- Closes the service opening in a wafer robot's round column, behind which a cable clamp is reached.
- Datum: the column's axis, the middle of the opening, and the lower edge of the recess, z = 0.
- The column is 134 in diameter. Round the opening it has a recess 160 degrees wide and 101 high, with its floor at radius 63.58.
- Four M3 threads in that floor, pointing at the axis: 75.5 degrees to either side, z = 7 and 94.
- The column slides and turns in a fixed opening of 137. Nothing on the hatch, screws included, may stand out beyond the column's surface.
- No load but handling. It is taken off only for service.
- Clean room air; the surface is wiped with alcohol.
- 300 a year, and no forming dies.

The fixed opening leaves only 1.5 round the column, so the hatch has to continue the column's surface. It is cut by laser from 5052-H32 sheet, which bends well, and rolled to the column's radius. Rolling needs no die, but it leaves the ends of a sheet straight, and these would stand out beyond the column. The blank is therefore cut longer at both sides, and the sides with their corners are milled to size after rolling, clear of the straight ends. Paint gives it a surface that can be wiped.

At 3.42 thick it fills the recess exactly. A gap of 0.3 at top and bottom and 0.35 at the sides lets it drop in without force. Its corners are rounded to 2.

The screws are the critical point. An M3 button head is 1.65 high and would stand in the gap. Each hole therefore has a flat spot-face, 7 wide and 2 deep, which sinks the head by 0.35. Under it 1.42 of metal remains, enough for a cover without load. The hatch's side edge limits the width: a spot-face of 8.5 would leave a lip only 0.5 thick there, which handling can bend. At 7 wide it leaves 1.3, and still takes the head of 5.7. The spot-faces are milled after rolling, so that each is square to its screw.

CAD program (build123d, mm):

```python
"""Hatch."""

import math
from build123d import *

CENTRE = [(0, 0)]


def polar(radius, angle, about=(0, 0)):
    return about[0] + radius * math.cos(math.radians(angle)), about[1] + radius * math.sin(math.radians(angle))


def grid(xs, ys):
    return [(x, y) for x in xs for y in ys]


def pair(offset, middle=0):
    return middle - offset, middle + offset


CLEAR = {2.5: 2.9, 3: 3.4, 4: 4.5, 5: 5.5, 6: 6.6}
COLUMN_D = 134
COLUMN_BORE = 114
HATCH_LOW, HATCH_HIGH, HATCH_HALF_ANGLE = 165, 266, 80  # over the column's lower end; it faces the left
HATCH_THICK = 3.42
HATCH_GAP, HATCH_CORNER = 0.3, 2
HATCH_SCREWS = grid(pair(75.5, 180), [HATCH_LOW + 7, HATCH_HIGH - 7])  # angle, height
HATCH_SINK_D, HATCH_SINK = 7, 2  # leaves a lip of 1.3 toward the side edge


def rod(d, z0, z1, at=CENTRE, on=Plane.XY, mode=Mode.ADD):
    """Cylinders between two levels of the plane `on`."""
    with Locations(*[on.location * Pos(x, y, (z0 + z1) / 2) for x, y in at]):
        Cylinder(d / 2, abs(z1 - z0), mode=mode)


def bore(d, z0, z1, at=CENTRE, on=Plane.XY):
    rod(d, z0, z1, at, on, Mode.SUBTRACT)


def slab(face, z0, z1, on=Plane.XY, mode=Mode.ADD):
    """A flat outline extruded between two levels of the plane `on`."""
    extrude(on.offset(min(z0, z1)).location * face, amount=abs(z1 - z0), dir=on.z_dir, mode=mode)


def radial(angle):
    """The upright plane through the axis that looks outward at this angle."""
    return Plane((0, 0, 0), (*polar(1, angle + 90), 0), (*polar(1, angle), 0))


def joined(bends):
    """A face from corners, each one point or the three points of an arc, with straight lines between."""
    edges = []
    for bend, following in zip(bends, bends[1:] + bends[:1]):
        if len(bend) == 3:
            edges.append(Edge.make_three_point_arc(*bend))
        if (Vector(bend[-1]) - Vector(following[0])).length > 1e-6:
            edges.append(Edge.make_line(bend[-1], following[0]))
    return Face(Wire(edges))


def sector(radius, middle, half_angle):
    return joined([[(0, 0)], [polar(radius, middle + half_angle * f) for f in (-1, 0, 1)]])


def lowered(points, level):
    return [(u, z - level) for u, z in points]


high = HATCH_HIGH - HATCH_LOW - HATCH_GAP
with BuildPart() as hatch:
    slab(sector(COLUMN_D / 2, 180, HATCH_HALF_ANGLE - HATCH_GAP), HATCH_GAP, high)
    bore(COLUMN_D - 2 * HATCH_THICK, 0, high)
    fillet(hatch.edges().group_by(SortBy.LENGTH)[0], HATCH_CORNER)
    for angle, z in lowered(HATCH_SCREWS, HATCH_LOW):
        bore(CLEAR[3], COLUMN_BORE / 2, COLUMN_D / 2, [(0, z)], radial(angle))
        bore(HATCH_SINK_D, COLUMN_D / 2 - HATCH_SINK, COLUMN_D / 2 + 1, [(0, z)], radial(angle))

result = hatch.part
```
